Where a robot's cables come up into its rotating turret, a box must shelter the board that shares them out to motors, camera and arm.

Datum: the middle of the box's back, on the turret's upright wall; x up, y to the left, in mm.

- Wall: four M5 threads at x ±36, y −64 and 20. A 22 mm cable opening at (−20, 78).
- Board: 84 (x) × 104 (y), on M3 standoffs at x ±38, y ±48. Standoffs, plugs and the cables' bends together need 70 of depth.
- A cable conduit leaves to the right at x 6, through an M12 gland.
- A flat lid carries three more M12 glands and must seal.
- Room: 70 up and 70 down, between motors above and a battery box below.
- Hosed down after use; carries only its own contents.
- 5 a year.

A tight box with a flat rim is wanted in very small numbers, so it is milled from a block of 6061-T6 in three set-ups: from the open side, the back and the right end. That avoids a mould, and the walls have no seams to seal. The lid and the box's back still go on with liquid gasket, since the cable opening and eight screw holes pass through the floor.

It measures 112 × 196 × 80 mm. The extra length beside the board gives the incoming cables room to spread from the 22 mm opening. Walls are 3 mm. The floor is 6 mm, enough for the standoffs' M3 threads, and the M5 screws pass through it.

The pocket's corners have a radius of 21 mm. This lets a stiff 20 mm cutter reach the full 74 mm depth, and it leaves solid corners for the lid's four M4 threads, with about 2.5 mm of metal toward the pocket. No separate bosses are needed.

The conduit's hole is 12.5 mm, in the right end wall, 50 mm above the back.

The part in FreeCAD (millimetres):

```python
"""Junction box, drawn lying on its back: x and y are the brief's, and z, called UP here, runs out from the turret's wall."""

import FreeCAD as App
import Part
from FreeCAD import Vector

PITCH = {3: 0.5, 4: 0.7, 5: 0.8, 6: 1, 8: 1.25, 10: 1.5, 12: 1.75}  # ISO 261, coarse
CLEAR = {3: 3.4, 4: 4.5, 5: 5.5, 6: 6.6, 8: 9, 10: 11, 12: 13.5}  # ISO 273, medium
UP = Vector(0, 0, 1)
RIGHT = Vector(0, -1, 0)


def grid(xs, ys):
    return [(x, y) for x in xs for y in ys]


def both(half, centre=0):
    return centre - half, centre + half


CABLE_GLAND = dict(hole=12.5)  # M12 x 1.5
JUNCTION_BOARD = dict(holes=grid(both(38), both(48)))
JUNCTION = dict(size=(112, 196), depth=80, wall=3, floor=6, screws=grid(both(36), (-64, 20)), lid_screws=grid(both(50), both(92)), inlet=(-20, 78), inlet_d=22, side_way=(6, 50))


def at_z(z, points):
    return [Vector(x, y, z) for x, y in points]


def at_y(y, points):
    return [Vector(x, y, z) for x, z in points]


def rounded_box(length, width, height, radius, z=0):
    block = Part.makeBox(length, width, height, Vector(-length / 2, -width / 2, z))
    upright = [e for e in block.Edges if abs(e.Vertexes[0].Z - e.Vertexes[1].Z) > 1e-6]
    return block.makeFillet(radius, upright)


def holes(points, face, d, depth):
    """Holes into the face that looks toward `face`."""
    return [Part.makeCylinder(d / 2, depth, p, face * -1) for p in points]


def tapped(points, face, size, depth):
    """Blind threads, drilled three pitches deeper."""
    return holes(points, face, size, depth) + holes(points, face, round(size - PITCH[size], 1), depth + 3 * PITCH[size])


s = JUNCTION
inside = s["size"][0] - 2 * s["wall"], s["size"][1] - 2 * s["wall"]
box = rounded_box(*s["size"], s["depth"], 5)
box = box.cut(rounded_box(*inside, s["depth"], 21, s["floor"]))

cutters = holes(at_z(s["floor"], s["screws"]), UP, CLEAR[5], s["floor"])
cutters += holes(at_z(s["floor"], JUNCTION_BOARD["holes"]), UP, 3, s["floor"])
cutters += holes(at_z(s["floor"], [s["inlet"]]), UP, s["inlet_d"], s["floor"])
cutters += holes(at_y(-s["size"][1] / 2, [s["side_way"]]), RIGHT, CABLE_GLAND["hole"], s["wall"])
cutters += tapped(at_z(s["depth"], s["lid_screws"]), UP, 4, 9)

result = box.cut(cutters).removeSplitter()
Part.show(result)
```
